Please close the joint between a robot's battery box and the printed cover above it. The box is open at the top, 218 × 120 mm outside. Its rim is 2.66 mm thick on three sides and 4.76 mm on one short side. The cover's underside has an opening of 208 × 108 mm, centred over the box, with 4 mm corners; leads and battery posts pass through it.

Four pillars carry the box and set the gap between rim and cover at 2 mm, whatever the seal does. The printed cover is not perfectly flat. Coal dust and dripping water must stay out, and the box comes off for battery service. One per robot, 60 a year.

Because the pillars fix the gap, the seal carries no load and only has to fill 2 mm everywhere. Closed-cell foam, 3 mm thick, is squeezed by a third. That takes up the waviness of a printed cover and presses lightly enough not to bend it.

I cut a plain frame from sheet by laser. Outside it is 220 × 122 mm, 1 mm beyond the box all round, so a slightly shifted box still lands on foam. Inside it follows the cover's opening, 208 × 108 mm with 4 mm corners, so nothing hangs in the way of the leads. The band is 6 mm wide at the ends and 7 along the sides. At the thick rim only 0.2 mm of it is left over inside.

It is glued to the cover and stays there when the box comes down.

CAD program (CadQuery, mm):

```python
"""Box gasket."""

import cadquery as cq

BOX_LONG = 218
BOX_WIDE = 120
PAD_T = 3
BATTERY_WAY = (BOX_LONG - 10, BOX_WIDE - 12)

opening = cq.Workplane("XY").rect(*BATTERY_WAY).extrude(PAD_T).edges("|Z").fillet(4)

result = (
    cq.Workplane("XY")
    .rect(BOX_LONG + 2, BOX_WIDE + 2)
    .extrude(PAD_T)
    .edges("|Z")
    .fillet(1)
    .cut(opening)
)
```
